The body of a small DC motor holds a ring magnet, 30.8 mm outside and 13 mm long, and returns its flux, about 40 µWb a pole. Distances are from the motor's front face, which lies against a 2 mm plate with a central 7.1 mm hole, countersunk 0.3 mm deep at 90° on the motor's side. The magnet begins 4.15 mm behind. A 5.02 mm bearing, 3 mm long, ends 2.2 mm in front, inside that hole; a pinion on the 2 mm shaft turns from 3.6 mm on. Two M3 screws on a 17 mm circle hold the motor to the plate and may reach 2 mm behind the face. The end cap's shoulder sits 22 mm behind; its 30.95 mm spigot has four rearward ledges, 20 mm behind the face, in notches 3 mm wide that reach in to 14.1 mm radius. Stay within 37 mm diameter. Make 200,000 a year.

Flux return calls for soft steel, and a closed cup at this volume calls for deep drawing. DC01 serves both, and it also folds without cracking.

Half the pole flux runs each way round the wall. With 1 mm thickness over the magnet's 13 mm that is 20 µWb / 13 mm² = 1.5 T, near the steel's useful limit. An outside of 33 mm leaves 0.1 mm a side for the magnet's glue.

The front is drawn out into a nose, 7 mm across and 3.2 mm high. It centres the motor in the plate's hole, and its 5.0 mm inside grips the bearing with 0.02 mm interference. A 3 mm hole lets the shaft through.

One wall alone would give the M3 screws 1 mm of thread, so collars behind the holes make it 2 mm. That is still short, so the screws want thread lock.

Four tabs of the rim, 2 mm wide, fold 1 mm inward onto the cap's ledges and save separate fasteners.

The model, in FreeCAD:

```python
"""Can."""

import FreeCAD as App
import Part
from FreeCAD import Vector

MOTOR_SCREW_D = 3
MOTOR_PCD = 17
CAN_D, CAN_L, CAN_T, CAN_R = 33, 22, 1, 2
NOSE_D = 7
NOSE_H = 3.2
NOSE_R = 0.3
NOSE_HOLE = 3
THREAD_COLLAR = 1
TAB_W, TAB_FOLD, TAB_ANGLES = 2, 1, range(45, 360, 90)
Z = Vector(0, 0, 1)


def polar(radius, angle):
    return App.Rotation(Z, angle).multVec(Vector(radius, 0, 0))


MOTOR_SCREWS = [polar(MOTOR_PCD / 2, angle) for angle in (90, 270)]


def can_form(inset):
    """The can's outside (inset 0) or its inside (inset one wall), as a solid."""
    wall, nose = CAN_D / 2 - inset, NOSE_D / 2 - inset
    form = Part.makeCylinder(wall, CAN_L - inset, Vector(0, 0, -CAN_L))
    form = form.fuse(Part.makeCylinder(nose, NOSE_H, Vector(0, 0, -inset)))
    for (r, z), radius in (((wall, -inset), CAN_R - inset), ((nose, -inset), NOSE_R + inset), ((nose, NOSE_H - inset), NOSE_R + CAN_T - inset)):
        corner = [e for e in form.Edges if isinstance(e.Curve, Part.Circle)
                  and abs(e.Curve.Radius - r) < 1e-4 and abs(e.CenterOfMass.z - z) < 1e-4]
        form = form.makeFillet(radius, corner)
    return form


def through_hole(diameter, center):
    return Part.makeCylinder(diameter / 2, CAN_L + NOSE_H, center - Vector(0, 0, CAN_L))


folded = True

can = can_form(0).cut(can_form(CAN_T))
can = can.cut(through_hole(NOSE_HOLE, Vector(0, 0, 0)))

collar_h = CAN_T + THREAD_COLLAR
can = can.multiFuse([Part.makeCylinder((MOTOR_SCREW_D + CAN_T) / 2, collar_h, p - Vector(0, 0, collar_h)) for p in MOTOR_SCREWS])
for p in MOTOR_SCREWS:
    can = can.cut(through_hole(MOTOR_SCREW_D, p))

if folded:  # four tabs of the rim lie on the cap's ledges
    rim = CAN_D / 2 - CAN_T
    notch = Part.makeBox(3 * CAN_T, TAB_W, TAB_FOLD, Vector(rim - 1.5 * CAN_T, -TAB_W / 2, -CAN_L))
    tab = Part.makeBox(TAB_FOLD + CAN_T / 2, TAB_W, CAN_T, Vector(rim - TAB_FOLD, -TAB_W / 2, -CAN_L + TAB_FOLD))
    for angle in TAB_ANGLES:
        can = can.cut(notch.rotated(Vector(0, 0, 0), Z, angle))
        can = can.fuse(tab.rotated(Vector(0, 0, 0), Z, angle))

result = can.removeSplitter()
Part.show(result)
```
